We need 200,000 a year of the left hind leg for a 19.4 g toy dog. It does not move. It carries the body and also helps to locate the drive unit.

Datum: the foot's centre on the floor, x toward the tail.
- Body socket above: x −5.8 to 1.2, 3.6 mm thick, centred over the foot, mouth at 30.2 mm, 4.1 mm deep, narrowing 0.6° a side. A 2.7 mm wide opening goes on upward from it at x −2.3.
- The drive unit has a flat wing, 1.9 mm thick, underside at 25.5 mm. It comes from the front and ends at x −2.3, and it runs right across the leg. The leg is slid onto it from behind before the body goes on.
- The foot is a 3.0 mm round plug.

Sideways push on the foot: 5 N. The leg must unplug by hand below 25 N.

The wing crosses the leg's path just under the shoulder, so the leg hooks over it: a notch 2.2 mm high, open to the front, leaves 0.15 mm above, below and behind the wing.

That notch weakens the shank. About 6 mm of width remains there, so I let the shank grow to 11 mm at the shoulder from 4.7 mm at the foot. A 5 N push gives about 138 N·mm at the notch's top, or 19 MPa in a channel with a 1.25 mm face and 1.1 mm walls. The thinner tab sees about 26 MPa at its root. ABS takes both as plain sections, and the channel's wall follows the notch round. But the notch's two inner corners and the tab's root are drawn sharp, and a sharp corner can more than double the stress there, past the 40 MPa or so at which ABS yields. Before the tool is cut, they must be rounded to 0.3 mm, but to 0.15 mm along the tab's two broad faces, where the shoulder is only 0.19 mm wide. The notch then still clears the wing's edge by 0.09 mm, and the socket's mouth needs a 0.4 mm chamfer to clear the tab's root. Radii this small still about double the stress: to 38 MPa at the notch, which just passes, but to 52 MPa at the tab's root, which does not. So the tab's channel also needs a 1.1 mm rib up its middle, from the notch's wall to the tab's top: it brings the plain 26 MPa down to 18 MPa, and the rounded root to about 36 MPa. The model doesn't have this rib yet. Both margins are thin, so the first mouldings must also be tried with the 5 N push.

The leg is injection moulded, with the channel open toward the body. As drawn it would drag in the mould: the channel's walls, the notch and the tab's ends and top have no draft. Before the tool is cut, they must get 0.5° a side, the channel narrowing toward its floor, the notch opening and the tab's ends and top leaning in both ways from the leg's mid-plane. That moves no face by more than 0.03 mm. The tab is 4.0 mm high and tapered like its socket, with a crush rib 0.05 mm tight on each end. A 2.4 mm round peg on the tab stands in the opening above. The tab is also 0.02 mm thicker than its socket. I have no sum for the pull that parts them, so it must be measured on the first mouldings against the 25 N. The hook keeps the leg from being drawn down alone: the body is lifted off first, then the leg slides back off the wing.

CAD program (build123d, mm):

```python
"""Rear left leg. Origin at the foot's centre on the floor; x toward the tail, y up, z outward from the body."""

import math
from functools import cache
from build123d import *

SIDES = (1, -1)
WALL = 1.1
DRAFT = 1.0
PEG = 3.0  # the foot's plug
RELIEF = 0.05
PLUG_CRUSH = 0.05  # the leg is unplugged by hand: it is meant to hold with 10 to 20 N
ROOM = 0.15  # each side of what lies in a pocket
SHAFT_Z = 25.5
GEARBOX_X = -10.9
WING = (12.2, 23.7)
WING_HEIGHT = 1.9
CHEST_BOTTOM = 5.7
HIP_BOTTOM = 4.7
FOOT_X = 15.1
FOOT_HEIGHT = 3.0
LEG_DEPTH, LEG_R, LEG_FLOOR = 4.0, 1.5, 0.75
FRONT_LEG_TOP, FRONT_LEG_BOTTOM = (4.0, 14.3), (-2.6, 2.3)
REAR_LEG_TOP, REAR_LEG_BOTTOM = (-6.9, 4.1), (-1.9, 2.8)
FRONT_TAB, FRONT_TAB_HEIGHT, REAR_TAB, REAR_TAB_HEIGHT = (4.7, 13.1), 4.2, (-5.8, 1.2), 4.0
TAB_DEPTH, TAB_TAPER, TAB_GRIP = 3.6, 0.6, 0.02
TAB_SLOT, TAB_SLOT_DEPTH, TAB_PEG_D, TAB_PEG_HEIGHT = 1.6, 2.4, 2.4, 7.0


def slope(angle):
    return math.tan(math.radians(angle))


def leg_plan(rear):
    """Top and bottom edge of the shank, height of its shoulder, span and height of its tab."""
    if rear:
        return REAR_LEG_TOP, REAR_LEG_BOTTOM, SHAFT_Z + HIP_BOTTOM, REAR_TAB, REAR_TAB_HEIGHT
    return FRONT_LEG_TOP, FRONT_LEG_BOTTOM, SHAFT_Z + CHEST_BOTTOM, FRONT_TAB, FRONT_TAB_HEIGHT


def leg_shank(rear):
    top, bottom, shoulder, _, _ = leg_plan(rear)
    with BuildSketch() as shank:
        Polygon((bottom[0], FOOT_HEIGHT), (bottom[1], FOOT_HEIGHT), (top[1], shoulder), (top[0], shoulder), align=None)
        fillet(shank.vertices().group_by(Axis.Y)[0], LEG_R + 0.3)
    return shank.sketch


def leg_tab(rear):
    """It has the taper of its socket, a lead-in, and a crush rib on each narrow side."""
    _, _, shoulder, tab, height = leg_plan(rear)
    foot, half = Plane((sum(tab) / 2, shoulder - 0.5, 0), x_dir=(1, 0, 0), z_dir=(0, 1, 0)), (tab[1] - tab[0]) / 2
    with BuildPart() as part:
        with BuildSketch(foot):
            Rectangle(2 * (half - RELIEF), TAB_DEPTH + TAB_GRIP)
        extrude(amount=height + 0.5, taper=TAB_TAPER)
        chamfer(part.edges().group_by(Axis.Y)[-1], 0.35)
        for s in SIDES:
            for up, sunk in ((0.2, 0), (height - 0.4, (height - 0.4) * slope(TAB_TAPER)), (height + 0.1, PLUG_CRUSH + 0.2)):
                with BuildSketch(foot.offset(up)):
                    with Locations((s * (half + PLUG_CRUSH - sunk - 0.4), 0)):
                        RegularPolygon(0.4, 4)
            loft(ruled=True)
    return part.part


def leg_notch(rear):
    """The rear leg hooks over the wing's edge; the front leg's tab is slotted."""
    _, _, shoulder, tab, height = leg_plan(rear)
    with BuildSketch() as notch:
        if rear:
            with Locations((GEARBOX_X + WING[1] + ROOM - FOOT_X, SHAFT_Z + WING_HEIGHT / 2)):
                Rectangle(8, WING_HEIGHT + 2 * ROOM, align=(Align.MAX, Align.CENTER))
        else:
            with Locations((sum(tab) / 2, shoulder + height)):
                SlotOverall(2 * TAB_SLOT_DEPTH, TAB_SLOT, rotation=90)
    return notch.sketch


@cache
def leg_channel(rear):
    _, _, shoulder, tab, height = leg_plan(rear)
    with BuildSketch() as outline:
        add(leg_shank(rear))
        with Locations((sum(tab) / 2, shoulder + (height - 0.5) / 2)):
            Rectangle(tab[1] - tab[0], height + 0.5)
        add(leg_notch(rear), mode=Mode.SUBTRACT)
        offset(amount=-WALL - 0.5)
        offset(amount=0.5)  # rounds the corners
    with BuildPart() as channel:
        extrude(outline.sketch.translate((0, 0, LEG_FLOOR)), amount=LEG_FLOOR + LEG_DEPTH / 2, dir=(0, 0, -1))
        fillet(channel.edges().group_by(Axis.Z)[-1], 0.4)
    return channel.part


def round_peg(x, d, root, tip):
    with BuildPart() as peg:
        with BuildSketch(Plane((x, root, 0), z_dir=(0, tip - root, 0))):
            Circle(d / 2)
        extrude(amount=abs(tip - root))
        fillet(peg.edges().group_by(Axis.Y)[-1 if tip > root else 0], 0.8)
    return peg.part


rear = True

_, _, shoulder, tab, _ = leg_plan(rear)
with BuildPart() as part:
    extrude(leg_shank(rear), amount=LEG_DEPTH / 2, taper=DRAFT)
    fillet(part.edges().group_by(Axis.Z)[-1].sort_by(Axis.Y)[:-1], LEG_R)
    extrude(-leg_shank(rear).face(), amount=LEG_DEPTH / 2, taper=DRAFT)
    add(leg_tab(rear))
    add(round_peg(0, PEG, FOOT_HEIGHT + 0.9, 0))
    if rear:
        add(round_peg(sum(tab) / 2, TAB_PEG_D, shoulder + REAR_TAB_HEIGHT - 0.5, shoulder + TAB_PEG_HEIGHT))
    extrude(leg_notch(rear), amount=LEG_DEPTH, both=True, mode=Mode.SUBTRACT)
    add(leg_channel(rear), mode=Mode.SUBTRACT)

result = part.part
```
